Design the roof plate of a quadcopter's centre frame, which lies 31 mm above a matching floor plate. All positions are from its centre, nose at -x.

It is screwed to four arm roots at 45 degrees, with M3 threads 61.5 and 90.5 mm out and 12 mm either side of each arm's axis; each arm lifts with 22 N at 325 mm. M3 through bolts, with their heads on this plate, go down at x = ±15.5, y = ±50 and ±74, and at (72, ±20). Four deck posts stand at (±52.5, ±52.5). A 60 mm square circuit board below must come out upward for repair, through an opening closed by an 84 x 86 mm hatch. The hatch is held at (±22, ±38) and has 20 mm grommets at (0, ±29) that hang below it. Fingers must reach a power plug around x = -61. Four a year.

The opening decides this plate. It is 74 x 66 mm, so the 60 mm board passes with 3 mm a side in the tighter direction once it is turned square to the frame. A 22 mm wide slot across it reaches y = ±40 and clears the grommets, and the hatch still overlaps its ends by 3 mm. A separate 22 x 40 mm window at x = -61 lets fingers reach the plug.

The hatch must open without anyone holding nuts underneath, so its four fixings are clinch nuts pressed into 4.25 mm holes, cut to +0.08 and -0. An M3 clinch nut's shank measures up to 4.22 mm, so the 4.2 mm hole that suits an M3 clinch standoff would be up to 0.02 mm too small for it.

What remains is a ring that joins the arms. In 2 mm 6061-T6 it carries their moment together with the floor plate: 5.2 N m over 33 mm is 156 N in its plane. It is cut by laser and anodised. The 160 mm width leaves 6 mm from the axes of the last through bolts to the edge, or 4.3 mm of metal outside their holes, and 14 mm round holes lighten the edges.

CAD program (CadQuery, mm):

```python
"""Upper plate."""

import math
import cadquery as cq

M3_CLEAR = 3.4
ARM_ANGLES = (45, 135, 225, 315)
PLATE_W = 160
FRAME_T = 2
PLATE_CORNER_R = 96  # centre to the cut corners
GROMMET_D = 20
OPENING = (74, 66, 10)
CLINCH_HOLE = 4.25  # +0.08 and -0, for the hatch's M3 self-clinching nuts
GROMMET_Y = 29  # wire ways through the hatch
SOCKET_START = 58
SOCKET_STEPS = ((23, 36), (28, 65), (25, 85), (27, 94))  # of the arm root: each step's diameter, and where it ends
FLANGE_T = 7
FLANGE_PITCH = 24
FLANGE_AT = (FLANGE_T / 2, SOCKET_STEPS[0][1] - FLANGE_T / 2)
BRACKET_X, BRACKET_Y = 15.5, (50, 74)
RAIL_Y = 20
RAIL_BOLT_X = 72
POST_XY = 52.5
MID_POST = (22, 38)


def turned(x, y, angle):
    a = math.radians(angle)
    return x * math.cos(a) - y * math.sin(a), x * math.sin(a) + y * math.cos(a)


def corners(x, y):
    return [(x, y), (-x, y), (-x, -y), (x, -y)]


FLANGE_SCREWS = [turned(SOCKET_START + z, side * FLANGE_PITCH / 2, a) for a in ARM_ANGLES for z in FLANGE_AT for side in (-1, 1)]
BRACKET_BOLTS = [(x, side * y) for side in (-1, 1) for y in BRACKET_Y for x in (-BRACKET_X, BRACKET_X)]
FRAME_BOLTS = BRACKET_BOLTS + [(RAIL_BOLT_X, -RAIL_Y), (RAIL_BOLT_X, RAIL_Y)]
POSTS = corners(POST_XY, POST_XY)


def centre_plate():
    cut = PLATE_CORNER_R * math.sqrt(2) - PLATE_W / 2
    return (
        cq.Workplane("XY")
        .polyline([turned(PLATE_W / 2, y, a) for a in (0, 90, 180, 270) for y in (-cut, cut)])
        .close()
        .extrude(FRAME_T)
        .edges("|Z")
        .fillet(3)
        .faces(">Z")
        .workplane(origin=(0, 0, FRAME_T))
        .pushPoints(corners(34, 69) + corners(69, 34))
        .hole(14)  # lightening
    )


def rounded_block(width, height, radius):
    return cq.Workplane("XY").rect(width, height).extrude(FRAME_T).edges("|Z").fillet(radius)


opening = rounded_block(*OPENING)
# room for the hatch's grommets
grommets = cq.Workplane("XY").slot2D(2 * GROMMET_Y + GROMMET_D + 2, GROMMET_D + 2, 90).extrude(FRAME_T)
# fingers reach the board's plug here
finger_hole = rounded_block(22, 40, 6).translate((-61, 0, 0))

result = (
    centre_plate()
    .cut(opening.union(grommets))
    .cut(finger_hole)
    .faces(">Z")
    .workplane(origin=(0, 0, FRAME_T))
    .pushPoints(FLANGE_SCREWS + FRAME_BOLTS + POSTS)
    .hole(M3_CLEAR)
    .pushPoints(corners(*MID_POST))
    .hole(CLINCH_HOLE)
)
```
